A drone's pump box, about 3.5 kg with its contents, rides between the skids on two of these bearers, which hang it from two 20 mm aluminium crossbars. From the front bar's axis, the rear bar lies 365 mm behind and 30 mm lower, the box's flat underside is 43 mm lower and runs from 81 to 313 mm behind, and its M4 screws come down through the floor 99 and 295 mm behind. The bars must not be drilled here, the place is wet and it vibrates; 200 are needed a year.

The bars may not be drilled, so each end of the bearer grips its bar as a slit clamp. I mill the whole outline from 10 mm 6061-T6 plate in one piece, which keeps both bores and the box's seat in line.

Each bore is reamed to 20 mm, with about 5 mm of metal round it. A 3 mm slit opens it rearward, and an M4 screw 17 mm from the bar's axis draws it shut.

From the front clamp the bearer drops behind the bar to a straight strip 14 mm high, whose top is the box's seat. Half the box's weight, 17 N at two screws, bends it with about 0.8 N m. Over 10 × 14² / 6 = 327 mm³ that is 2.4 MPa, and still under 5 at the screw holes, so vibration has little to work on.

The box's screws go into M4 threads 9 mm deep from above. Inner corners are rounded for the cutter.

CAD program (CadQuery, mm):

```python
"""Box bearer. y points rearward and z up; the front bar's axis lies at y = -295, z = 128."""

import cadquery as cq

BEAM_Y = 45
LEG_HALF = 340
BAR_D = 20
LOWER_BAR_Z = 128
RAIL_Z = 98
MIDDLE_BAR_Y = 70
BOX_Z = (85, 193.5)
BOX_SCREWS = (-196, 0)
CLAMP_T = 10
CLAMP_R = 15
CLAMP_JAW = (24, 12)
CLAMP_SCREW = 17
SLIT = 3
PITCH = {4: 0.7}


def bore(point, d, depth):
    """A round cutter going down from a point."""
    return cq.Workplane("XY", origin=point).circle(d / 2).extrude(-depth)


def tap(point, d, depth):
    return bore(point, d, depth).union(bore(point, d - PITCH[d], depth + 2 * PITCH[d]))


def slab(x, y, z):
    """A box between two values on each axis."""
    return cq.Workplane("XY", origin=(x[0], y[0], z[0])).box(x[1] - x[0], y[1] - y[0], z[1] - z[0], centered=False)


FRONT_LEG = BEAM_Y - LEG_HALF


def clamp_slit(y, z):
    return slab((-CLAMP_T, CLAMP_T), (y, y + CLAMP_JAW[0] + 1), (z - SLIT / 2, z + SLIT / 2))


BEARER_CLAMPS = ((FRONT_LEG, LOWER_BAR_Z), (MIDDLE_BAR_Y, RAIL_Z))

(y0, z0), (y1, z1), top = *BEARER_CLAMPS, BOX_Z[0]
jaw, high = CLAMP_JAW
# a third number at a point rounds that corner
outline = [(y0 - CLAMP_R, z0 + high + 3, 12), (y0 - CLAMP_R, z0 - CLAMP_R, 12), (y0 + 34, top - 14, 20), (y1 + jaw, top - 14, 10), (y1 + jaw, z1 + high),
           (y1 + 10, z1 + high, 6), (y1 + 6, z1 + CLAMP_R, 6), (y1 - CLAMP_R, z1 + CLAMP_R, 12), (y1 - CLAMP_R, top, 6), (y0 + 42, top, 12),
           (y0 + jaw, z0 - 22, 8), (y0 + jaw, z0 + high), (y0 + 10, z0 + high, 6), (y0 + 6, z0 + high + 3, 6)]

part = cq.Workplane("YZ").polyline([point[:2] for point in outline]).close().extrude(CLAMP_T / 2, both=True)
for y, z, *radius in outline:
    if radius:
        part = part.edges(cq.selectors.NearestToPointSelector((0, y, z))).fillet(radius[0])

for y, z in BEARER_CLAMPS:
    part = part.cut(clamp_slit(y, z))
    part = part.cut(bore((0, y + CLAMP_SCREW, z + high), 4.5, high - SLIT / 2))
    part = part.cut(tap((0, y + CLAMP_SCREW, z - SLIT / 2), 4, 9))
part = part.cut(cq.Workplane("YZ").pushPoints(BEARER_CLAMPS).circle(BAR_D / 2).extrude(CLAMP_T, both=True))

for y in BOX_SCREWS:
    part = part.cut(tap((0, y, top), 4, 9))

result = part
```
